- Closes one end of a pleated filter element; the same cap serves both ends.
- The pleats form a ring, 486 mm outside and 414 mm inside. Their ends are potted into the cap with polyurethane.
- A foam seal, 425 to 475 mm in diameter, presses on the cap's outer face and is squeezed from 15 to 10 mm.
- The cap is centred from inside, by a 412 mm round spigot at one end of the element and by three fingers, about 411 mm across, at the other.
- A cleaning brush works in the 414 mm bore.
- It must slide into a cage 507.6 mm inside.
- Dry air with wood dust. The element weighs about 6 kg.
- Quantity: 1,600 a year.

The cap is a shallow pan: a flat ring with a 12 mm rim round its outside. At 493 mm across it leaves almost 3 mm of resin between pleats and rim, and 7 mm to the cage.

The flat face runs from the bore out to about 487 mm, so the whole seal lies on it. The bore is 414 mm, which lets the spigot in with 1 mm all round. There is no inner rim, so nothing stands between brush and pleats. The potting fixture has to close the bore instead.

Load is small, and the resin stiffens the ring, so 0.8 mm DC01 is enough. It is spun, with a 2.4 mm inside radius at the corner. Zinc plating protects it and adds only 8 µm.

The part in CadQuery (millimetres):

```python
"""Element cap."""

import cadquery as cq

ELEMENT_BORE = 414
CAP_D, CAP_H, CAP_T = 493, 12, 0.8  # the pleats are potted in a steel cap at each end

t = CAP_T
r = 3 * CAP_T  # inside radius of the bend

result = (
    cq.Workplane("XZ")
    .moveTo(ELEMENT_BORE / 2, 0)
    .lineTo(CAP_D / 2 - t - r, 0)
    .tangentArcPoint((CAP_D / 2, t + r), relative=False)
    .lineTo(CAP_D / 2, CAP_H)
    .lineTo(CAP_D / 2 - t, CAP_H)
    .lineTo(CAP_D / 2 - t, t + r)
    .tangentArcPoint((CAP_D / 2 - t - r, t), relative=False)
    .lineTo(ELEMENT_BORE / 2, t)
    .close()
    .revolve(360, (0, 0, 0), (0, 1, 0))
)
```
